- Third step-down of a toy's gear train: takes the drive from a small pinion and passes it to the output gear
- Turns free on a fixed steel pin, 1.5 mm across, at up to 560 rpm, greased
- All teeth module 0.5, 20°; distances along the pin are from the toy's mid-plane, mm
- Driving pinion: nylon, 10 teeth, profile shift +0.4, 9.0 away, face from 10.35 to 12.2
- Output gear: nylon, 29 teeth, profile shift -0.4, 9.5 away, face from 13.4 to 16.3; it backs off by 0.5 toward the mid-plane when its clutch slips
- Motor can: reaches out to 10.0 beside the pin
- Side stops: a shoulder at 10.35 and a case face at 16.45
- Peak torque at the output gear: 105 N·mm
- Yearly need: 200,000

The centre distances fix the teeth: 2 x 9.0/0.5 - 10 = 26 for the wheel, and 2 x 9.5/0.5 - 29 = 9 for the pinion. Both neighbours are nylon, so this piece is acetal, which wears better against nylon than nylon does. Wheel and pinion are one moulding.

The peak load on the pinion is 105/7.25 = 14.5 N. Over 2.9 mm of face, with a form factor of 0.3, that is about 33 MPa, roughly half of acetal's yield. The pinion is 4.1 mm long, so the output gear stays fully in mesh when it backs off. Its +0.4 shift thickens the nine teeth at the root and leaves 1 mm of wall round the 1.65 mm bore.

The wheel gets 5 N. It is only 1.7 mm wide, to pass the motor can, so its tooth roots are fully rounded. Overall length is 5.8 mm, 0.15 mm clear of each stop.

The model, in CadQuery:

```python
"""Third cluster."""

import math
import cadquery as cq

MODULE, PRESSURE_ANGLE, SHIFT, BACKLASH = 0.5, 20, 0.4, 0.08
THIRD_TEETH = 26
LAST_PINION_TEETH = 9


def polar(origin, length, angle):
    return origin[0] + length * math.cos(math.radians(angle)), origin[1] + length * math.sin(math.radians(angle))


AXLE = (0, 0)
THIRD_GEAR = (10.5, 12.2)
THIRD_PINION_TO = 16.3
PIN_BORE = 1.65


def turned(points):
    """A solid of revolution about Z from its half section: place along the axis, radius."""
    return cq.Workplane("XZ").polyline([(r, along) for along, r in points]).close().revolve(360, (0, 0, 0), (0, 1, 0))


def involute(angle):
    return math.tan(angle) - angle


def half_tooth(teeth, shift, r):
    """Half the angle that a tooth takes at radius r."""
    alpha = math.radians(PRESSURE_ANGLE)
    base = MODULE * teeth / 2 * math.cos(alpha)
    return (math.pi / 2 + 2 * shift * math.tan(alpha) - BACKLASH / MODULE / 2) / teeth + involute(alpha) - involute(math.acos(min(base / r, 1)))


def toothed(teeth, shift, z0, z1, addendum=1.0, round_root=False):
    """An involute spur gear with a tooth on +x. With round_root, its roots are fully rounded."""
    pitch = MODULE * teeth / 2
    root, tip = pitch + MODULE * (shift - 1.25), pitch + MODULE * (shift + addendum)
    start = max(pitch * math.cos(math.radians(PRESSURE_ANGLE)), root)
    middle = 0.55 * start + 0.45 * tip

    def at(r, side, tooth):
        return polar(AXLE, r, math.degrees(2 * math.pi * tooth / teeth + side * half_tooth(teeth, shift, r)))

    profile = cq.Workplane("XY", origin=(0, 0, z0)).moveTo(*at(start, -1, 0))
    for k in range(teeth):
        profile = (
            profile.threePointArc(at(middle, -1, k), at(tip, -1, k))
            .lineTo(*at(tip, 1, k))
            .threePointArc(at(middle, 1, k), at(start, 1, k))
        )
        if round_root:
            profile = profile.threePointArc(at(root, 0, k + 0.5), at(start, -1, k + 1))
        else:
            if root < start:
                profile = profile.lineTo(*at(root, 1, k)).lineTo(*at(root, -1, k + 1))
            profile = profile.lineTo(*at(start, -1, k + 1))
    return profile.close().extrude(z1 - z0)


def pinion(z0, z1, teeth):
    return toothed(teeth, SHIFT, z0, z1, 0.85)


def bore(d, z0, z1):
    """A bore from z0 to z1 with a lead-in at each end."""
    r = d / 2
    return turned([(z0 - 0.1, 0), (z0 - 0.1, r + 0.25), (z0 + 0.15, r), (z1 - 0.15, r), (z1 + 0.1, r + 0.25), (z1 + 0.1, 0)])


result = (
    toothed(THIRD_TEETH, -SHIFT, *THIRD_GEAR, round_root=True)
    .union(pinion(THIRD_GEAR[1], THIRD_PINION_TO, LAST_PINION_TEETH))
    .cut(bore(PIN_BORE, THIRD_GEAR[0], THIRD_PINION_TO))
)
```
